Each guide post of a lifting deck needs a rigid socket in the robot's welded chassis. The post is a ground shaft of 25 mm, upright, and it must not work loose. The chassis floor is 4.76 mm thick with a 32.2 mm hole at the post's axis; heights below are from the floor's top face.

When the deck runs past its lowest position, the end of its sliding bush must land on this part at 69.7 mm, with up to 8 kN if the lift drives on. In a hard stop the post is pushed sideways with 0.65 kN at 176 mm. Steel braces 41 mm high will be welded to the side. All sockets in a chassis must end up parallel and level after welding. The robot has four, and 500 robots are built a year.

Welding would pull a finished bore out of line, so the part is turned first and finished in the frame. The program shows it finished; for welding it is turned 1 mm taller, with a bore of 23 mm. S355 welds readily to the floor. All four feet in a chassis are then faced and bored in one set-up, which makes posts parallel and stops level.

A 32 mm spigot fills the floor's hole and locates the foot. Above it the body is 38 mm across and 69.7 mm high, so its top face is itself the deck's lower stop. On the ring left round the bore, 8 kN gives about 13 MPa.

The bore is 24.96 mm for a 25 mm post, a press fit of 0.04 mm, and grips 45 mm of its length. At the floor the side load bends the foot with 0.65 kN × 176 mm = 114 N m, or about 23 MPa before the braces help.

A 20 mm hole continues through the floor. It leaves a ledge under the post, and lets a worn one be pressed out from below.

CAD program (build123d, mm):

```python
"""Post foot."""

import math
from build123d import *

LOW = (Align.CENTER, Align.CENTER, Align.MIN)
HIGH = (Align.CENTER, Align.CENTER, Align.MAX)
RIB_T = 4.76
FACED_T = 12
LEAD_IN = 0.5
GROUND_GAP = 25
FLOOR_T, FLOOR_SUNK = RIB_T, 1.6  # the floor's thickness, and the height of its underside over the chassis's lower edge
FLOOR_Z = GROUND_GAP + FLOOR_SUNK + FLOOR_T
STROKE = 60
UNDERRUN = 4
LINK_L = 186
LOW_ANGLE = 28
RISE = LINK_L * math.sin(math.radians(LOW_ANGLE)) + STROKE
CARRIAGE_H = 30
SHOE_PIN = 12.5
PIN_H = CARRIAGE_H + SHOE_PIN
PAD_H = 1.4
BASE_Z = FLOOR_Z + PAD_H + FACED_T
LOWER_Z = BASE_Z + PIN_H
UPPER_Z = LOWER_Z + RISE
DECK_Z = UPPER_Z + PIN_H
POST_D = 25
GUIDE_L = 112
FOOT_D, FOOT_SPIGOT_D, FOOT_HOLE_D, FOOT_BORE, FOOT_GRIP = 38, 32, 20, POST_D - 0.04, 45
FOOT_H = DECK_Z - STROKE - UNDERRUN - GUIDE_L - FLOOR_Z  # the lower hard stop


def holes(points, d, plane=Plane.XY, reach=400):
    """Through holes square to a plane."""
    with Locations(plane), Locations(*points):
        Cylinder(d / 2, reach, mode=Mode.SUBTRACT)


def sunk(points, d, depth, plane):
    """Flat-bottomed holes down from a plane."""
    with Locations(plane), Locations(*points):
        Cylinder(d / 2, depth, align=HIGH, mode=Mode.SUBTRACT)


def countersinks(points, d, mouth, plane):
    with Locations(plane), Locations(*points):
        Cone(d / 2 - 0.2, mouth / 2, (mouth - d) / 2 + 0.2, align=HIGH, mode=Mode.SUBTRACT)


def disc(d, z0, z1, mode=Mode.ADD, at=(0, 0)):
    with Locations((*at, z0)):
        Cylinder(d / 2, z1 - z0, align=LOW, mode=mode)


CENTRE = [(0, 0)]

with BuildPart() as foot:
    disc(FOOT_SPIGOT_D, -FLOOR_T, 0)
    disc(FOOT_D, 0, FOOT_H)
    chamfer(foot.edges().group_by(Axis.Z)[0], 1)
    holes(CENTRE, FOOT_HOLE_D)
    sunk(CENTRE, FOOT_BORE, FOOT_GRIP, Plane.XY.offset(FOOT_H))
    countersinks(CENTRE, FOOT_BORE, FOOT_BORE + 2 * LEAD_IN, Plane.XY.offset(FOOT_H))

result = foot.part
```
